Needed 80,000 times a year, this is the hollow upper part of a puzzle corner that has no axle: it must sit firmly on a separate foot and take a snap-on cap. Measured from the puzzle's middle along the corner's axis, the foot's flat top lies at 30 mm, with three open ball troughs that must be covered, three recesses between them whose outer sides stand 8.2 mm from the axis and which are parted by strips 6.6 mm wide, and a 2.9 mm thread-forming screw standing 7.3 mm proud on the axis. The sides start there 10.6 mm from the axis, on planes leaning out 19.47°, and carry 0.1 mm coloured film that must stay behind those planes; the cap has six barbs 0.25 mm high on a six-sided lip, and a 20 N outward pull passes from cap to foot.

Everything here can face up or down, so I mould the corner in ABS between two plates, drawn along its axis. The leaning sides need no added draft.

A flat floor 1.5 mm thick closes the ball troughs. On it stands a 6 mm boss with a blind pilot hole, 2.4 mm wide and 8.5 mm deep, so the screw's 7.3 mm goes in without bottoming.

The screw alone would let the corner twist on its foot. Three keys, 2 mm high, drop into the recesses with 0.05 mm round them and take the turning force. They are hollow, with 1.2 mm walls, so that no thick lumps sink the floor.

The side walls are 1.5 mm and lean in 3° from the planes, which hides the film from passing neighbours. Inside the rim, six seats for the barbs are shallow enough to spring off the mould's core.

The part in FreeCAD (millimetres):

```python
"""Floating corner."""

import math
import FreeCAD as App
import Part
from FreeCAD import Vector

CORNER_LEAN = math.degrees(math.asin(1 / 3))  # between a corner's axis and its three cuts
THIRDS = (0, 120, 240)
PLAY = 0.2
SNUG = 0.05
WALL = 1.5
THIN_WALL = 1.2
INNER_R = 0.75
FINE_DRAFT = 0.6
LOW, TOP = 11, 70  # wedges are drawn between these heights
KITE_OUT, KITE_UP, KITE_TILT, DOME_R = 13.8, 51.4, 52, 150  # each kite is pillowed about this point and normal
RIDGE_R = 5
EDGE_R = 1.5
SEAM = 1.3  # of cap and cup, under the kites
CREASE, RELIEF = 30, 3  # above this height the flanks lean in, so that their stickers pass each other
LIP_NEAR, LIP_NEAR_R, LIP_FAR, LIP_FAR_R, LIP_LEVEL = 15.5, 11, 21.3, 2, 45  # the lip toward a flank and toward an edge
LIP_EDGE_R = 0.3
BARB, BARB_LONG, BARB_WIDE, BARB_LEAD, BARB_BACK = 0.25, 5, 1.1, 35, 55  # height (as much as strips from the mould), base, slopes of lead-in and catch
BARB_ALONG, BARB_UP, BARB_TILT = 0.6, 44.8, 43  # of the way from flank to edge, its catch's height, the rim's fall
PILOT = 2.4
POCKET_D = 4.2
FOOT_PILOT_DEEP = 8.5
BOSS_D = 6
KEY_OUT, KEY_R, KEY_HIGH = 8.2, 1.5, 2  # from the axis to the outer sides of the three keyways
UP = Vector(0, 0, 1)


def tan(angle):
    return math.tan(math.radians(angle))


def cos(angle):
    return math.cos(math.radians(angle))


def sin(angle):
    return math.sin(math.radians(angle))


def side(height, lean, inset=0):
    """How far from its piece's axis a side stands, if it is set in from the cut."""
    return height * tan(lean) - inset / cos(lean)


JOINT = CREASE  # of foot and floating corner: the foot has the sliding faces, and the corner covers its pockets


def turned(body, angle):
    return body.rotated(Vector(0, 0, 0), UP, angle)


def capped(walls, heights):
    """The solid within a ring of walls, closed flat at both heights."""
    ends = []
    for height in heights:
        rim = [e for wall in walls for e in wall.Edges if abs(e.CenterOfMass.z - height) < 1e-6]
        ends.append(Part.Face(Part.Wire(Part.sortEdges(rim)[0])))
    return Part.Solid(Part.Shell(walls + ends))


def stump(sides, first, *levels):
    """A pyramid's stump, its first corner in the given direction; a level is a height and the sides' reach there."""
    low, high = [
        [
            Vector(cos(first + 360 * k / sides), sin(first + 360 * k / sides), 0) * (reach / cos(180 / sides))
            + UP * height
            for k in range(sides)
        ]
        for height, reach in levels
    ]
    walls = [
        Part.Face(Part.makePolygon([low[k - 1], low[k], high[k], high[k - 1], low[k - 1]]))
        for k in range(sides)
    ]
    return capped(walls, [height for height, reach in levels])


def drafted(points, radii, *levels):
    """A drafted prism with rounded corners; a level is a height and how far the outline has grown there."""
    count = len(points)
    normals = [(points[(k + 1) % count] - points[k]).cross(UP).normalize() for k in range(count)]
    centres = [
        points[k] - (normals[k - 1] + normals[k]) * (radii[k] / (1 + normals[k - 1].dot(normals[k])))
        for k in range(count)
    ]

    def slant(k, normal):
        return Part.makeLine(*[centres[k] + normal * (radii[k] + grown) + UP * height for height, grown in levels])

    walls = []
    for k in range(count):
        before, after = normals[k - 1], normals[k]
        following = (k + 1) % count
        walls.append(slant(k, before).revolve(centres[k], UP, math.degrees(before.getAngle(after))))
        along = centres[following] - centres[k] + after * (radii[following] - radii[k])
        walls.append(slant(k, after).extrude(along))
    return capped(walls, [height for height, grown in levels])


def corner_wedge(inset, radius):
    """The three-sided wedge between a corner's cuts, one side toward +x; a relief leans its sides in about the crease."""
    lean = CORNER_LEAN - RELIEF
    reach = side(CREASE, CORNER_LEAN, inset) + side(TOP - CREASE, lean)
    body = stump(3, 180, (LOW, reach - (TOP - LOW) * tan(lean)), (TOP, reach))
    return body.makeFillet(radius, [e for e in body.Edges if abs(e.Vertexes[0].Z - e.Vertexes[1].Z) > 1])


def roof(depth):
    """All that lies so deep under the three kites and their rounded ridges."""
    reach = TOP / 2 * cos(30)
    kites = stump(6, 30, (LOW, reach), (LOW + TOP, reach - TOP * tan(4)))
    dome = (
        Part.makeSphere(DOME_R - depth)
        .rotated(Vector(0, 0, 0), Vector(0, 1, 0), 90)
        .translated(Vector(0, 0, -DOME_R))
        .rotated(Vector(0, 0, 0), Vector(0, 1, 0), KITE_TILT)
        .translated(Vector(KITE_OUT, 0, KITE_UP))
    )
    for turn in THIRDS:
        kites = kites.common(turned(dome, turn + 60))
    highest = max(e.CenterOfMass.z for e in kites.Edges)
    ridges = [e for e in kites.Edges if e.CenterOfMass.z > highest - 0.01]
    return kites.makeFillet(RIDGE_R - depth, ridges)


LIP_POINTS = [
    Vector(out * cos(60 * k), out * sin(60 * k), 0)
    for k, out in enumerate((LIP_NEAR, LIP_FAR) * 3)
]


def lip_prism():
    """The six-sided outline of a corner cap's lip, drafted to open upward."""
    reach = LIP_LEVEL - LOW
    grown = reach * tan(FINE_DRAFT)
    return drafted(LIP_POINTS, (LIP_NEAR_R, LIP_FAR_R) * 3, (LOW, -grown), (LIP_LEVEL + reach, grown))


def barbs(room):
    """The six barbs that run along a corner cap's lip, with room below and beside them: their seats in the cup"""
    near, far = LIP_POINTS[:2]
    along = far - near
    origin = near + along * BARB_ALONG + UP * BARB_UP
    normal = along.cross(UP).normalize()
    level = UP.cross(normal)
    x_dir = level * cos(BARB_TILT) - UP * sin(BARB_TILT)
    y_dir = normal.cross(x_dir)
    sections = []
    for high in (-SNUG, BARB):
        back, lead = high / tan(BARB_BACK), high / tan(BARB_LEAD)
        wide = BARB_WIDE + room - back - lead
        half = BARB_LONG / 2 + room - lead
        corners = [
            origin + x_dir * x + y_dir * y + normal * high
            for x, y in ((-half, -back - wide), (half, -back - wide), (half, -back), (-half, -back))
        ]
        sections.append(Part.makePolygon(corners + corners[:1]))
    barb = Part.makeLoft(sections, True)
    pair = (barb, barb.mirror(Vector(0, 0, 0), Vector(0, 1, 0)))
    return [turned(one, turn) for turn in THIRDS for one in pair]


def corner_cup(room):
    """The relieved flanks that both kinds of corner share, open under the cap."""
    seam, lip = roof(SEAM), lip_prism()
    hollow = corner_wedge(WALL, INNER_R).common(lip).common(room)
    cup = corner_wedge(0, EDGE_R).common(seam).cut(hollow)

    # the edges on the lip's outline that lie on the seam
    skins = [body.Shells[0] for body in (seam, lip)]

    def on_rim(edge):
        middle = Part.Vertex(edge.valueAt((edge.FirstParameter + edge.LastParameter) / 2))
        return max(skin.distToShape(middle)[0] for skin in skins) < 0.01

    cup = cup.makeFillet(LIP_EDGE_R, [e for e in cup.Edges if on_rim(e)])
    for barb in barbs(PLAY):
        cup = cup.cut(barb)
    return cup


def keyway(grow, flare):
    """One of the three spaces between the walls of a foot's pockets, toward +x"""
    flat = KEY_OUT + grow
    half = POCKET_D / 2 + THIN_WALL - grow
    x, y = flat / 2 + half * cos(30), flat * cos(30) - half / 2
    points = [Vector(half / cos(30), 0, 0), Vector(x, -y, 0), Vector(2 * flat, 0, 0), Vector(x, y, 0)]
    return drafted(points, [KEY_R + grow] * 4, (JOINT, 0), (JOINT - KEY_HIGH, flare))


joint = Vector(0, 0, JOINT)

# boss of the foot screw
boss_high = FOOT_PILOT_DEEP + THIN_WALL
boss = Part.makeCone(BOSS_D / 2, BOSS_D / 2 - boss_high * tan(FINE_DRAFT), boss_high, joint)
room = Part.makeCylinder(TOP, TOP, Vector(0, 0, JOINT + WALL)).cut(boss)

corner = corner_cup(room).cut(Part.makeBox(2 * TOP, 2 * TOP, JOINT, Vector(-TOP, -TOP, 0)))

# pilot hole
pilot = Part.makeCone(PILOT / 2, PILOT / 2 - FOOT_PILOT_DEEP * tan(FINE_DRAFT), FOOT_PILOT_DEEP, joint)
corner = corner.cut(pilot)

# hollow keys
key = keyway(-SNUG, -KEY_HIGH * tan(FINE_DRAFT))
key_hollow = keyway(-SNUG - THIN_WALL, KEY_HIGH * tan(FINE_DRAFT))
for turn in THIRDS:
    corner = corner.fuse(turned(key, turn + 60)).cut(turned(key_hollow, turn + 60))

result = corner
Part.show(result)
```
